The outer end of a transformer's secondary is an aluminium sheet 240 mm high, and its 158 A must be brought out above the coil to a slack copper braid with a palm 38 mm wide, held by an M8 bolt 47 mm to the left of the coil's middle and 167 mm above it. The sheet's front face looks into a 10 mm air duct, where two spacer sticks stand with their near faces 24 mm to each side of the middle and their tops 144 mm above it. More layers are wound round the outside of that duct afterwards, so nothing may stand out beyond it; the winding reaches 170 °C, the braid passes on no pull from the cables, and the yearly need is 1,200.

Because later layers have to be wound past it, the lead is quite flat: 3 thick in a 10 duct, which leaves 7 for air. It is laser cut from aluminium sheet, which welds to the winding, and has no bends.

The upright part is 38 wide and runs the sheet's full 240, so current is collected over the whole height. It carries 158 / 114 = 1.4 A/mm² and stands 5 clear of the stick on each side.

The bolt is 47 to the left, beyond a stick. A flag therefore turns off sideways above the coil, with its lower edge at 148, so it passes 4 over the stick's top. The flag is 38 high, and beside its 9 hole (38 - 9) x 3 = 87 mm² is left, or 1.8 A/mm².

The flag is tinned where the copper braid lies on it. All corners have a radius of 3, so none is left sharp beside the insulation.

The part in FreeCAD (millimetres):

```python
"""Finish lead. Flat bar, welded across the secondary's last turn. Its flag passes over the duct sticks to the braid's bolt."""

import FreeCAD as App
import Part
from FreeCAD import Vector

CLEAR_M8 = 9
BUILD = 35
STRIP_W = 150
WINDING_H = 240
LEG_PLAY, MANDREL_R = 2, 3
WEDGE_T = 5
BARRIER_T = 1.5
SECONDARY_BUILD = 18
DUCT = 10


def grown(outline, by):
    """An outline (half width, half depth, corner radius) with a layer wound on it."""
    return tuple(round(size + by, 2) for size in outline)


BARRIER_IN = (BUILD + LEG_PLAY, STRIP_W / 2 + WEDGE_T, MANDREL_R)
BARRIER_OUT = grown(BARRIER_IN, BARRIER_T)
SECONDARY_IN = (BARRIER_OUT[0], BARRIER_OUT[1] + DUCT, BARRIER_OUT[2])
SECONDARY_OUT = grown(SECONDARY_IN, SECONDARY_BUILD)
COIL_PITCH = 188
FINISH_W, FINISH_T = 38, 3  # the lead's width and thickness
LEAD_H, LEAD_R = 167, 3  # the bolt hole's height above the coil's middle, and the corners' radius
TERMINAL_OFFSET = COIL_PITCH / 4  # from the coil's middle to the bolt hole, which lies to the left
FINISH_Y = -SECONDARY_OUT[1] - FINISH_T / 2

half, tip = FINISH_W / 2, -TERMINAL_OFFSET - FINISH_W / 2
front = FINISH_Y - FINISH_T / 2
points = [(-half, -WINDING_H / 2), (half, -WINDING_H / 2), (half, LEAD_H + half), (tip, LEAD_H + half), (tip, LEAD_H - half), (-half, LEAD_H - half)]
outline = Part.makePolygon([Vector(x, front, z) for x, z in points + points[:1]])
lead = Part.Face(outline).extrude(Vector(0, FINISH_T, 0))
corners = [e for e in lead.Edges if e.BoundBox.YLength > FINISH_T / 2]
lead = lead.makeFillet(LEAD_R, corners)
hole = Part.makeCylinder(CLEAR_M8 / 2, FINISH_T + 2, Vector(-TERMINAL_OFFSET, front - 1, LEAD_H), Vector(0, 1, 0))
lead = lead.cut(hole)

result = lead
Part.show(result)
```
